Balls of 5 mm carry an actuator's slider between two walls. This piece is the slider's half of one track. The datum is the line of the ball centres.

- Seat in the aluminium slider: floor 4.5 mm behind the line, 7.04 mm high, 85 mm long, open at both ends.
- Facing track: its face lies 0.5 mm beyond the line, on the other side.
- Plastic caps close against the slider's ends and hand the balls over in line with the track.
- Load: across the travel, from any direction, up to 100 N on an end ball when the slider is tilted. About 16 balls lie in the track. No play is allowed.
- Slider speed 700 mm/s; greased through the return path.
- 800 a year, and any slider must fit any wall.

Up to 100 N on a ball's point contacts needs hardened steel, so this is 100Cr6 flat bar, sawn, grooved while soft, hardened and ground. The section is 4 x 7 mm, which fills the seat and puts the face 0.5 mm behind the ball line. At 84.9 mm the strip stays 0.05 mm inside each end, so the caps seat on the slider and not on the steel.

Load comes from any side, so the groove is a gothic arch: two arcs of 2.7 mm radius, which meet the ball at 45° above and below its middle. A relief along the bottom carries grease and leaves 1.75 mm of steel behind it.

At each end the groove opens with a chamfer and a slight taper over some 6 mm, so a ball takes up its load gradually. The groove is ground last, with both strips bonded in the slider. That removes the errors of seat and bond, and makes sliders interchangeable.

CAD program (FreeCAD, mm):

```python
"""Carriage raceway. About the ball line. Both grooves are ground in one holding, from the slider's bore for the nut of its drive screw, once the strips are bonded in."""

import math
import FreeCAD as App
import Part
from FreeCAD import Vector


def polar(radius, angle):
    return radius * math.cos(math.radians(angle)), radius * math.sin(math.radians(angle))


BALL_D = 5
ARCH_R, CONTACT = 2.7, 45  # each groove is a gothic arch: two arcs, which meet the ball at this angle above and below its middle
PRELOAD = 0.004  # the balls are chosen by grade to be this much larger than their track
ARCH_X, ARCH_Y = polar(ARCH_R - (BALL_D - PRELOAD) / 2, CONTACT)  # from the ball line to the arcs' centres
OIL_D, OIL_DEPTH = 2, 2.75  # a relief along the arch's bottom carries grease; its depth is from the ball line
RUN_IN = [(BALL_D + 0.6, 0), (BALL_D + 0.08, 1), (BALL_D - 0.04, 8)]  # a groove's end, chamfered and crowned, takes up each ball gradually
GUIDE_GAP = 0.5  # from the ball line to each strip's face
STRIP_T = 4
STRIP_H = 7
CARRIAGE_STRIP_GAP = 0.05
CARRIAGE_L = 85
CARRIAGE_STRIP_L = CARRIAGE_L - 2 * CARRIAGE_STRIP_GAP


def turned(points):
    """The solid of a turned profile, revolved about z."""
    corners = [Vector(d / 2, 0, z) for d, z in points]
    profile = Part.Face(Part.makePolygon(corners + corners[:1]))
    return profile.revolve(Vector(0, 0, 0), Vector(0, 0, 1), 360)


def ball_track(side, length):
    """The room in a strip that lies on that side of the ball line: the gothic arch, its relief, and a run-in at each end."""
    upper = Part.makeCylinder(ARCH_R, length, Vector(-side * ARCH_X, ARCH_Y, 0))
    lower = Part.makeCylinder(ARCH_R, length, Vector(-side * ARCH_X, -ARCH_Y, 0))
    relief = Part.makeCylinder(OIL_D / 2, length, Vector(side * (OIL_DEPTH - OIL_D / 2), 0, 0))
    track = upper.common(lower).fuse(relief).removeSplitter()
    run_in = [(0, 0), *RUN_IN, (0, RUN_IN[-1][1])]
    track = track.fuse(turned(run_in)).removeSplitter()
    return track.fuse(turned([(d, length - z) for d, z in run_in[::-1]])).removeSplitter()


strip = Part.makeBox(STRIP_T, STRIP_H, CARRIAGE_STRIP_L, Vector(-GUIDE_GAP - STRIP_T, -STRIP_H / 2, 0))
strip = strip.cut(ball_track(-1, CARRIAGE_STRIP_L)).removeSplitter()

result = strip
Part.show(result)
```
